Behind a mower's engine bed, a V-belt, its pulley and a sprung idler arm run in the open on the deck. They need a guard that keeps out hands and grass. Heights are from the deck's face, x from the centre line, and distances back from the bed's rear face, which closes the front.

- M8 fixing points at x ±314, 32 and 137 back.
- Pulley, 136 diameter, at x −205, 127 back. Arm pivot at x 230, 67 back. A spring anchor reaches 221 back.
- These parts and the arm's spring reach from x −273 to 260, and 81 high.
- When the deck is raised, a shelf comes down to 112 above it, and the ends of two screws under the shelf, at x ±85 and 49 back, to 107. The guard, its lids and screw heads must stay below them.
- With the guard in place, a mechanic must reach the pulley and the arm's pivot from above, and see the belt from behind.
- Outdoor use with vibration. 300 a year.

The guard carries no load but its own, so 2 mm S235 will do, laser cut, folded and powder coated. One sheet makes the top, two sides with flanges, and the rear wall.

The top stands 102 mm above the deck. That leaves 19 mm over the moving parts and 10 mm under the shelf for lids and screw heads. The shelf's own screws end 5 mm above the top, between the two openings, where no lid lies. The sides are 580 mm apart outside, 15 mm clear of the pulley. The rear wall's inner face is 225 mm back, 4 mm past the spring anchor.

Two openings of 150 × 160 mm in the top lie over the pulley and the arm's pivot. A 250 × 70 mm window in the rear wall shows the belt. Beside each are holes for clinch nuts, since 2 mm is too thin to tap for M6 lid screws.

The rear wall is narrower than the space between the sides and ends 1 mm above the deck, so the folds don't collide and the flanges sit flat.

CAD program (CadQuery, mm):

```python
"""Belt cover. The deck's face is at z = 130 and the bed's rear face at y = 627; y runs forward."""

import cadquery as cq

SIDES = (-1, 1)
CLEAR = {3: 3.4, 4: 4.5, 5: 5.5, 6: 6.6, 8: 9, 10: 11, 12: 13}  # clearance holes, ISO 273
CLINCH = {5: 6.4, 6: 8.75}  # holes for self-clinching nuts
THIN = 2
DECK_Z = 130
BED_Y = (635, 905)
BED_FOOT = 314
RIB_T = 8
COVER_W, COVER_Y, COVER_Z = 290, (400, BED_Y[0] - RIB_T - 1), 232
COVER_BOLTS = [(s * BED_FOOT, y) for s in SIDES for y in (490, 595)]
HATCH, HATCH_Z, HATCH_SCREW = (250, 70), 181, 140
HAND_HOLE, HAND_HOLES, HAND_HOLE_SCREW = (150, 160), [(s * 200, 512) for s in SIDES], 94  # over the left pulley and the idler's arm
HAND_HOLE_SCREWS = [(x, y + s * HAND_HOLE_SCREW) for x, y in HAND_HOLES for s in SIDES]


def hat(half_w, top, t, front, length):
    """A folded channel that stands on the deck on two flanges."""
    w, foot = half_w - t, BED_FOOT + 14
    near = [(-foot, DECK_Z), (-w, DECK_Z), (-w, top - t), (w, top - t), (w, DECK_Z), (foot, DECK_Z)]
    far = [(foot, DECK_Z + t), (half_w, DECK_Z + t), (half_w, top), (-half_w, top), (-half_w, DECK_Z + t), (-foot, DECK_Z + t)]

    def bends(*levels):
        return lambda e: abs(e.Center().x) < foot - 1 and any(abs(e.Center().z - z) < 0.01 for z in levels)

    return (
        cq.Workplane("XZ", origin=(0, front, 0))
        .polyline(near + far)
        .close()
        .extrude(length)
        .edges("|Y")
        .filter(bends(DECK_Z + t, top - t))
        .fillet(t)
        .edges("|Y")
        .filter(bends(DECK_Z, top))
        .fillet(2 * t)
    )


def make_belt_cover():
    """Guards the belt behind the engine bed."""
    (rear, front), inset, top = COVER_Y, 3 * THIN, COVER_Z - THIN
    channel = hat(COVER_W, COVER_Z, THIN, front, front - rear - inset)
    back = (
        cq.Workplane("YZ")
        .polyline([
            (front, COVER_Z), (rear, COVER_Z), (rear, DECK_Z + 1),
            (rear + THIN, DECK_Z + 1), (rear + THIN, top), (front, top),
        ])
        .close()
        .extrude(COVER_W - inset, both=True)
        .edges(cq.selectors.NearestToPointSelector((0, rear + THIN, top)))
        .fillet(THIN)
        .edges("|X and <Y and >Z")
        .fillet(2 * THIN)
    )

    bolt_holes = cq.Workplane("XY", origin=(0, 0, DECK_Z)).pushPoints(COVER_BOLTS).circle(CLEAR[8] / 2).extrude(THIN)
    top_plane = cq.Workplane("XY", origin=(0, 0, top))
    hand_holes = top_plane.pushPoints(HAND_HOLES).rect(*HAND_HOLE).extrude(THIN).edges("|Z").fillet(20)
    hand_hole_screws = top_plane.pushPoints(HAND_HOLE_SCREWS).circle(CLINCH[6] / 2).extrude(THIN)
    back_plane = cq.Workplane("XZ", origin=(0, rear + THIN, HATCH_Z))
    hatch = back_plane.rect(*HATCH).extrude(THIN).edges("|Y").fillet(5)
    hatch_screws = back_plane.pushPoints([(s * HATCH_SCREW, 0) for s in SIDES]).circle(CLINCH[6] / 2).extrude(THIN)

    return (
        channel.union(back)
        .cut(bolt_holes)
        .cut(hand_holes)
        .cut(hand_hole_screws)
        .cut(hatch)
        .cut(hatch_screws)
    )


result = make_belt_cover()
```
